Four upright walls stand across the base of a wheeled robot, two to each axle. One drawing must serve all four. Measure heights from the floor plate's upper face, sideways from the centre line, and lengthwise from the wall's face toward the axle.

- The foot is welded to the floor plate. The top plate lies on the wall at 193.
- Wheel boxes are welded on at ±150, and at the rear the wheel plates too.
- At the front, a 20 pin at height 47.5 carries the rocking axle, up to 1,500 N a wall. Three M5 screws on a 36 circle hold it.
- One wall holds two callipers, 800 N each, by M6 screws at ±132, heights 155.5 and 169.5.
- Top plate screws (M5, ±40) and cabinet screws (M8, ±120, with weld nuts 14 across flats) come down 28 behind the datum face.
- Cable bushes for 70 holes sit at ±80, height 132.5.

400 a year.

The wall has to stand on one plate and carry another, so it is an angle: one 5 mm S235 blank, laser-cut and folded once. The upright is 300 wide and 193 high. The flange reaches 44 back from the datum face, which leaves the weld nuts about 10 clear of the bend and 8 from the edge.

Five millimetres gives the M5 threads one diameter of depth. The pin presses on its hole with 1,500/(20 x 5) = 15 MPa, so strength does not set the thickness.

Welding moves the walls, so the pin's hole is reamed in line through both front walls afterwards, and the threads are cut then too. The M8 screws pass 9 holes to their nuts, and the calliper screws pass 6.6 holes.

Because one drawing serves four places, the rear walls carry pivot and calliper holes that they do not use. That costs a little cutting time and saves sorting front from rear.

CAD program (FreeCAD, mm):

```python
"""Cross wall. x = 0 is the face toward the axle; z = 0 is the ground, so the floor plate's upper face is at z = 52.5."""

import math

import FreeCAD as App
import Part
from FreeCAD import Vector

skin = 1.5  # covers and doors
clearance = {2.5: 2.9, 3: 3.4, 4: 4.5, 5: 5.5, 6: 6.6, 8: 9}  # ISO 273, medium
skirt_z = 44
ledge_z = 251
tab_gap = 2
wheel_d = 200
axle_z = wheel_d / 2
floor_t = 5
top_t = 4
wall_t = 5
floor_z = skirt_z + skin + tab_gap + floor_t  # upper face of the floor plate
top_z = ledge_z - skin  # upper face of the top plate
wall_w, wall_flange = 300, 44
pivot_d = 20
pivot_pcd = 36
axle_lock = {"y": 132, "screws": (208, 222)}
wall_hole_y, wall_hole_z, wall_hole_d = 80, 185, 70
pillar_y = 120
X = Vector(1, 0, 0)
Z = Vector(0, 0, 1)


def circle_of(pcd, count, centre):
    """Places on a circle about an axis along x, the first one straight above the centre."""
    return [centre + App.Rotation(X, 360 * k / count).multVec(Z * (pcd / 2)) for k in range(count)]


def holes(places, z, d, depth):
    """Holes that run from each place against z."""
    return [Part.makeCylinder(d / 2, depth, p, z * -1) for p in places]


def bent_section(flange, top, bottom, y, t, r):
    """Section of bent sheet, in the plane at y. r is the bend's inside radius."""
    bend = r + t

    def on_bend(radius):
        s = radius * math.sqrt(0.5)
        return Vector(bend - s, y, top - bend + s)

    a = Vector(flange, y, top)
    b = Vector(bend, y, top)
    c = Vector(0, y, top - bend)
    d = Vector(0, y, bottom)
    e = Vector(t, y, bottom)
    f = Vector(t, y, top - bend)
    g = Vector(bend, y, top - t)
    h = Vector(flange, y, top - t)
    return Part.Face(Part.Wire([
        Part.LineSegment(a, b).toShape(),
        Part.Arc(b, on_bend(bend), c).toShape(),
        Part.LineSegment(c, d).toShape(),
        Part.LineSegment(d, e).toShape(),
        Part.LineSegment(e, f).toShape(),
        Part.Arc(f, on_bend(r), g).toShape(),
        Part.LineSegment(g, h).toShape(),
        Part.LineSegment(h, a).toShape(),
    ]))


wall_top = top_z - top_t
wall_bolt_x = wall_flange - 16
pillar_spots = [Vector(wall_bolt_x, y, wall_top) for y in (-pillar_y, pillar_y)]
wall_screw_spots = [Vector(wall_bolt_x, y, wall_top) for y in (-40, 40)]
pivot_at = Vector(wall_t, 0, axle_z)
wall_holes = [Vector(wall_t, y, wall_hole_z) for y in (-wall_hole_y, wall_hole_y)]
lock_screws = [Vector(wall_t, side * axle_lock["y"], z) for side in (-1, 1) for z in axle_lock["screws"]]

wall = bent_section(wall_flange, wall_top, floor_z, -wall_w / 2, wall_t, wall_t).extrude(Vector(0, wall_w, 0))
wall = wall.cut(
    holes([pivot_at], X, pivot_d, wall_t)
    + holes(circle_of(pivot_pcd, 3, pivot_at), X, 5, wall_t)
    + holes(wall_holes, X, wall_hole_d, wall_t)
    + holes(lock_screws, X, clearance[6], wall_t)
    + holes(pillar_spots, Z, clearance[8], wall_t)
    + holes(wall_screw_spots, Z, 5, wall_t)
)

result = wall
Part.show(result)
```
